A glass lifter's keel is two upright cheeks on a floor plate, open on top. This part closes it and takes thrust from the front axle's plates.

Datum: centreline; lengths run back from the cross wall at the keel's front end.
- Cheeks: outer faces 126 mm apart, top edges level for 669 mm.
- Axle plates: 160 to 172 mm off centre, in front of the cross wall. Each pushes about 24 kN lengthwise at deck height.
- Batteries stand beside the keel from 223 mm back, inner sides 79 mm off centre, and must slide out sideways.
- Three equipment bearers lie across the deck at 74, 324 and 604 mm, each held by two M8 screws 35 mm off centre.
- Twist in the keel: about 3.5 kN m. The closed section measures 114 × 246 mm between wall middles.

Quantity: 150 a year.

Closing the open keel makes it a box, which is what resists twist: 3.5 kN m / (2 × 114 × 246 × 8) is about 8 MPa in an 8 mm deck. S355 plate, laser-cut and welded along both cheeks, does it in one flat piece.

The thrust arrives outside the cheeks, so the front end spreads into wings 178 mm off centre, 6 mm beyond the axle plates. They keep full width for 100 mm, then taper to the cheeks over the next 100 mm. Even the first 100 mm alone would carry 24 kN at 30 MPa in shear. Bending asks more, for the thrust acts 103 mm outside the cheek: 24 kN × 103 mm / (8 × 100² / 6) is about 185 MPa in those 100 mm alone, and about 46 MPa over the 200 mm that the wing really has at the cheek, against the 355 MPa at which S355 yields. Radii of 20 and 40 mm ease the corners.

With its corner radius the taper ends 218 mm back, 5 mm before the batteries. From there the deck is only as wide as the keel, and the batteries pass freely. Six tapped M8 holes take the bearers directly, with no loose nuts inside the closed box.

The part in CadQuery (millimetres):

```python
"""Keel deck. Closes the keel against twist; its wings take the thrust of the axle cheeks.

X runs forward from the front axle, so the brief's datum, the cross wall's back face, is at x = -576; y = 0 is the centreline, z = 0 the deck's underside.
"""

import cadquery as cq

SIDES = (-1, 1)
SEAM_X, WALL_T = -570, 6
COLUMN_Y = 51
COLUMN_T = 12
COLUMN_OUT = COLUMN_Y + COLUMN_T
KEEL_DECK_T = 8
NECK_R = 35
RAM_FOOT = (-1325, 815)
AXLE_CHEEK_Y, AXLE_CHEEK_T = 160, 12
BEARERS = (-1180, -900, -650)
DECK_BOLT_Y = 35

NECK_X = RAM_FOOT[0] + 45

front, wing = SEAM_X - WALL_T, AXLE_CHEEK_Y + AXLE_CHEEK_T + 6
half = [(front, wing), (front - 100, wing), (front - 200, COLUMN_OUT), (NECK_X + NECK_R + 5, COLUMN_OUT)]

result = (
    cq.Workplane("XY")
    .polyline(half + [(x, -y) for x, y in reversed(half)])
    .close()
    .extrude(KEEL_DECK_T)
    # wing corners
    .edges("|Z")
    .filter(lambda e: abs(e.Center().x - (front - 100)) < 1)
    .fillet(20)
    # where the wings meet the column
    .edges("|Z")
    .filter(lambda e: abs(e.Center().x - (front - 200)) < 1)
    .fillet(40)
    # deck bolts
    .faces(">Z")
    .workplane(origin=(0, 0, 0))
    .pushPoints([(x, s * DECK_BOLT_Y) for x in BEARERS for s in SIDES])
    .hole(8)
)
```
